Each arm of our tabletop humanoid ends in a hand fixed to the elbow servo. It grips nothing, but it should read as a hand from across a room and be safe for children. 1,200 a year.

Datum is the elbow axis; x runs along the forearm. The servo is 33 mm across its end faces and 20 mm wide, and its tail ends at x 29. Each end face has two M2 threads at x 25.5, 6 mm to either side of the centreline. The case mustn't be squeezed.

The upper arm's plates turn 21 mm from the servo's middle at both ends. The upper arm's own servo, 20 mm wide, stops 16 mm short of the elbow axis, and the elbow folds 90 degrees either way; stay clear of it. Overall reach: 115 mm at most. In a handstand it takes 7 N along the forearm; in getting up it pushes sideways with 3 N.

One sheet can be both forearm and hand: a palm along one side of the servo, with two flanks folded over its end faces. It is 1.2 mm aluminium, punched, so the three raised beads in the palm are made in the same setting as the holes. Punching leaves burrs on the edges, which aren't safe for children, so the flat blank is tumbled until every edge is smooth to the finger. The tumbling stones are larger than the 3 mm slots between the fingers, so none sticks there. Then it is folded.

The palm's outside lies 12.5 mm from the centreline, 13 over the beads. The sheet starts 21 mm from the elbow axis, so with the elbow folded it passes 11 mm beside the upper arm's servo. The U is 33.6 mm inside. One flank locates the servo. The other has slots, and under it a shim of 0.3 to 0.91 mm, chosen to fill the gap as the bends turn out, so the case isn't squeezed.

The sheet narrows to 27 mm at the wrist, then widens to 36. Three slots make four fingers, bent over by 42 degrees and joined at their tips by 2.5 mm, so no single finger can catch or bend. The reach is 102 mm.

A push of 3 N at the finger bend, 29.5 mm beyond the wrist, gives about 13 MPa there.

The part in build123d (millimetres):

```python
"""Hand."""

from build123d import *

SERVO_TAIL = 29
SERVO_W = 20
SERVO_FACE = 16.5  # middle to either face of the case
SPAN = 21  # middle to the outer face of horn or idler
MOUNT_FAR = 25.5
MOUNT_Y = 6
SHEET = 1.21  # stock gauge for 1.2; its edges are drawn square, and the blank is tumbled smooth before it is folded
KNUCKLE = 2 * SHEET  # outside radius of every bend
CORNER_R = 1.5
M2_CLEAR = 2.4
M2_FIT = 2.2  # ISO 273 fine: the one hole of each pattern that locates a bracket on a horn or a servo
SLOT_RUN = 0.6  # a hole that lies across two bends from its fellows is drawn out so far into a slot
SHIM = 0.61
U_HALF = SERVO_FACE + SHIM / 2 + SHEET  # half the outside of the U over the servo
LIP_H = 5
WRAP = 12.5  # servo's middle to the outside of a sheet that wraps its side
PALM_FROM, PALM_V, PALM_FLANK, PALM_WRIST, PALM_FULL, PALM_TO = 21, 42.5, 54, 59, 66, 88.5
WRIST_W = 27
FINGER_L, FINGER_ANGLE, FINGER_PITCH, FINGER_SLOT, FINGER_TIP = 18, 42, 9, 3, 2.5
PALM_HOLES, PALM_HOLE_D = ((70, 3), (82, 4)), 1.8
BEAD_X, BEAD_TOP, BEAD_H = 57, (18, 3), 0.5  # three beads pressed into the palm, in line with the slots; their walls slope 45 degrees
TAIL_HOLES = [(MOUNT_FAR, y) for y in (-MOUNT_Y, MOUNT_Y)]


def across(y):
    """The plane at y in which a sketch has the part's x and z; it looks toward -y."""
    return Plane.XZ.offset(-y)


def bent(*corners):
    """Section of sheet whose outside runs through the corners, turning left at each."""
    with BuildSketch() as section:
        with BuildLine():
            FilletPolyline(*corners, radius=KNUCKLE)
            offset(amount=SHEET, side=Side.LEFT)
        make_face()
    return section.sketch


def pattern(*patterns):
    """M2 holes on a servo, horn or idler: the first of each pattern locates, and the others are free."""
    with BuildSketch() as holes:
        for first, *others in patterns:
            with Locations(first):
                Circle(M2_FIT / 2)
            with Locations(*others):
                Circle(M2_CLEAR / 2)
    return holes.sketch


def slots(places, turn, d=M2_CLEAR):
    with BuildSketch() as holes, Locations(*places):
        SlotCenterToCenter(SLOT_RUN, d, rotation=turn)
    return holes.sketch


def hand_sheet():
    """x and y are measured from the elbow axis; z = 0 lies midway between the flanks, 0.3 from the servo's middle. The palm wraps the servo's +y side, the fingers curl toward -y. The flank at +z is slotted, and lies on a shim."""
    root, flat = WRAP - KNUCKLE, U_HALF - KNUCKLE
    lean = Vector(1, 0).rotate(Axis.Z, -FINGER_ANGLE)
    tip = Vector(PALM_TO, WRAP) + lean * FINGER_L
    finger = Plane(tip, -lean, Vector(0, 1).rotate(Axis.Z, -FINGER_ANGLE))
    with BuildPart() as hand:
        extrude(bent(tip, (PALM_TO, WRAP), (PALM_FLANK, WRAP)), U_HALF, both=True)
        fillet([e for e in hand.edges() if e.length < 2 * SHEET and e.center().X > tip.X - SHEET and abs(e.center().Z) > flat], CORNER_R)
        with BuildPart() as heel:
            extrude(Plane.YZ.offset(PALM_FROM) * bent((-WRAP, -U_HALF), (WRAP, -U_HALF), (WRAP, U_HALF), (-WRAP, U_HALF)), PALM_FLANK - PALM_FROM, dir=(1, 0, 0))
            with BuildSketch() as flank:
                Polygon((PALM_FROM, WRAP + 1), (PALM_FROM, -SERVO_W / 2), (SERVO_TAIL + 1, -SERVO_W / 2), (PALM_FLANK, root - LIP_H / 2), (PALM_FLANK, WRAP + 1), align=None)
                fillet(flank.vertices().group_by(Axis.Y)[0], CORNER_R)
            extrude(amount=SPAN, both=True, mode=Mode.INTERSECT)
            extrude(pattern(TAIL_HOLES), -SPAN, mode=Mode.SUBTRACT)
            extrude(slots(TAIL_HOLES, 90), SPAN, mode=Mode.SUBTRACT)
        with BuildSketch(across(WRAP)) as cuts:
            Polygon((PALM_FROM, 1 - flat), (PALM_V, 0), (PALM_FROM, flat - 1), align=None)
            fillet(cuts.vertices().sort_by(Axis.X)[-1], CORNER_R)
            Polygon((PALM_FLANK, flat - 1), (PALM_WRIST, WRIST_W / 2), (PALM_FULL, U_HALF), (PALM_FLANK, U_HALF), align=None)
            Polygon((PALM_FLANK, -U_HALF), (PALM_FULL, -U_HALF), (PALM_WRIST, -WRIST_W / 2), (PALM_FLANK, 1 - flat), align=None)
            for x, count in PALM_HOLES:
                with Locations((x, 0)), GridLocations(0, FINGER_PITCH, 1, count):
                    Circle(PALM_HOLE_D / 2)
            with Locations((PALM_TO, 0)), GridLocations(0, FINGER_PITCH, 1, 3):
                SlotCenterToCenter(FINGER_SLOT, FINGER_SLOT)
        extrude(amount=KNUCKLE, mode=Mode.SUBTRACT)
        with BuildSketch(finger):
            with Locations(((FINGER_L + FINGER_TIP) / 2, 0)), GridLocations(0, FINGER_PITCH, 1, 3):
                SlotOverall(FINGER_L - FINGER_TIP, FINGER_SLOT)
        extrude(amount=KNUCKLE, both=True, mode=Mode.SUBTRACT)
    return hand.part


with BuildPart() as hand:
    add(hand_sheet())
    for y, mode in ((WRAP, Mode.ADD), (WRAP - SHEET, Mode.SUBTRACT)):
        with BuildSketch(Plane((BEAD_X, y, 0), (1, 0, 0), (0, 1, 0))), GridLocations(0, FINGER_PITCH, 1, 3):
            SlotOverall(*[size + 2 * BEAD_H for size in BEAD_TOP])
        extrude(amount=BEAD_H, taper=45, mode=mode)

result = hand.part
```
